- Carries oil from a cylinder's barrel into a block welded on its outside, so that the weld never sees pressure.
- Datum: the barrel's axis. The wall reaches from 30 to 35, with a Ø10 port whose outer edge is coned to Ø11.4. The block's bore begins at 35 and is Ø12 up to 49.6; from there it cones out to Ø12.5 at 50 and stays so past the cross passages, so that an O-ring goes by their edges almost unsqueezed.
- Cross passages in the block open from about 55 outward, and must stay free.
- The piston's bore is honed; nothing may stand into it.
- Pressure 120 to 330 bar; flow up to 0.38 litre a second, either way.
- It goes in from outside, after welding.
- 300 a year.

Two bores with a weld between them need a bridge that seals in each. A small stepped sleeve does it, turned from C45 bar, grooved, drilled and parted off.

It is Ø9.96 in the barrel's wall and Ø11.96 in the block. Each length has a groove for an O-ring of 1.5 mm cord, one on either side of the joint. The inner end stops 0.3 short of the honed bore; the outer one ends at 46, below the cross passages.

The hole is 5 mm. At full flow the oil runs at 380 000 / 19.6 = 19 m/s, which costs some 3 bar of at least 120. A wider hole would thin the wall under the inner groove, now 1.3.

Pressure acts on the larger end and pushes the sleeve inward: 33 MPa x 34.6 mm² = 1.1 kN. Retaining compound in the Ø12 bore holds that.

The model, in build123d:

```python
"""Port sleeve."""

import math
from functools import cache
from typing import NamedTuple
from build123d import *

DOWN = (0, 0, -1)
LEAD_IN = 0.5
RING_LEAD_IN = (1.2, 30)  # of a seat that an O-ring enters: how far it widens a side, and its angle
PLAY = 0.04  # on a diameter; it comes off the shaft


def broken(points):
    """Corners (r, z) or (r, z, chamfer) of a closed profile, with the chamfers laid in."""
    out = []
    for before, (r, z, *edge), after in zip(points[-1:] + points[:-1], points, points[1:] + points[:1]):
        for other in (before, after) if edge else ():
            share = edge[0] / math.dist(other[:2], (r, z))
            out.append((round(r + (other[0] - r) * share, 4), round(z + (other[1] - z) * share, 4)))
        if not edge:
            out.append((r, z))
    return out


def turned(points, at=Location()):
    """The solid of a profile (r, z) about the frame's z."""
    return revolve(Face(Wire.make_polygon([(r, 0, z) for r, z in broken(points)])), Axis.Z, mode=Mode.PRIVATE).solid().moved(at)


def cutter(bore):
    r, low = bore.d / 2, -bore.depth
    if bore.how == "tap" and not bore.through:
        mouth = [(bore.countersink / 2, 0), (r, r - bore.countersink / 2)] if bore.countersink else [(r, 0)]
        return turned([(0, 0), *mouth, (r, low), (bore.core / 2, low), (bore.core / 2, -bore.drilled), (0, -bore.drilled)])
    if bore.travel:
        return slab(hull((0, -bore.travel, r), (0, bore.travel, r)), DOWN, bore.depth)
    if bore.how == "seat":
        wide, angle = RING_LEAD_IN if bore.sealed else (LEAD_IN, 45)
        return turned([(0, 0), (r + wide, 0), (r, -wide / math.tan(math.radians(angle))), (r, low), (0, low)])
    inner = bore.rough / 2 if bore.how == "face" else 0
    return turned([(inner, 0), (r, 0), (r, low), (inner, low)])


def machine(bores):
    """Cuts the bores out of the part that is being built: first the milled ones, then the holes."""
    for kinds in (("face",), ("seat", "sink", "bore"), ("drill", "ream", "tap")):
        if tools := [cutter(b).moved(b.at * Pos(x, y)) for b in bores if b.how in kinds for x, y in b.spots]:
            add(tools, mode=Mode.SUBTRACT)


def hull(first, second, plane=Plane.XY):
    """The face round two circles (u, v, r), as a belt lies."""
    (a, ra), (b, rb) = ((Vector(u, v), r) for u, v, r in (first, second))
    way = (b - a).normalized()
    left, right = (way.rotate(Axis.Z, s * math.degrees(math.acos((ra - rb) / (b - a).length))) for s in (1, -1))
    return plane * Face(Wire([Edge.make_three_point_arc(a + left * ra, a - way * ra, a + right * ra), Edge.make_line(a + right * ra, b + right * rb),
                              Edge.make_three_point_arc(b + right * rb, b + way * rb, b + left * rb), Edge.make_line(b + left * rb, a + left * ra)]))


def slab(outline, way, depth):
    return Solid.extrude(outline if isinstance(outline, Face) else Face(outline), Vector(way) * depth)


def ring(inner, outer, low, high):
    return turned([(inner, low), (outer, low), (outer, high), (inner, high)])


def o_ring_groove(spigot_d, z, cord):
    """Floor radius and both flanks of the groove for a static O-ring."""
    return spigot_d / 2 - 0.8 * cord, z - 0.67 * cord, z + 0.67 * cord


class Turning(NamedTuple):
    """Profiles (r, z) or (r, z, chamfer), both with z rising; grooves are (floor radius, z from, z to)."""

    outside: list
    inside: list = []
    grooves: list = []
    inner_grooves: list = []

    def outline(self):
        z0, z1 = self.outside[0][1], self.outside[-1][1]
        inside = self.inside or [(0, z0), (0, z1)]
        return [*self.outside, *inside[::-1]]


def steps(z, *runs, edge=0.5):
    """A stepped profile from z, of (diameter, to z) runs; a diameter of 0 is solid. Both ends are chamfered, and a step between two fits is a taper."""
    points = []
    for d, end in runs:
        taper = 1 if points and abs(d / 2 - points[-1][0]) < 0.025 else 0
        points += [(d / 2, z + taper), (d / 2, end)]
        z = end
    return [(*p, min(edge, abs(points[k][1] - points[1 if k == 0 else -2][1]) / 3)) if k in (0, len(points) - 1) and p[0] else p for k, p in enumerate(points)]


def turn(piece):
    add(turned(piece.outline()))
    for floor, low, high in piece.grooves:
        add(ring(floor, 200, low, high), mode=Mode.SUBTRACT)
    for floor, low, high in piece.inner_grooves:
        add(ring(0, floor, low, high), mode=Mode.SUBTRACT)


def plain(piece, bores=()):
    with BuildPart() as part:
        turn(piece)
        machine(bores)
    return part.part


BARREL_D = 70
BARREL_BORE = 60
PORT_D = (10, 12)
PORT_SLEEVE_TOP = 46
PORT_SEALS = [(PORT_D[0], 32.2, 1.5), (PORT_D[1], 42, 1.5)]
PORT_SLEEVE = Turning(steps(BARREL_BORE / 2 + 0.3, (PORT_D[0] - PLAY, BARREL_D / 2), (PORT_D[1] - PLAY, PORT_SLEEVE_TOP), edge=0.2), steps(BARREL_BORE / 2 + 0.3, (5, PORT_SLEEVE_TOP), edge=0.2),
                      [o_ring_groove(*seal) for seal in PORT_SEALS])


@cache
def make_port_sleeve():
    return plain(PORT_SLEEVE)


result = make_port_sleeve()
```
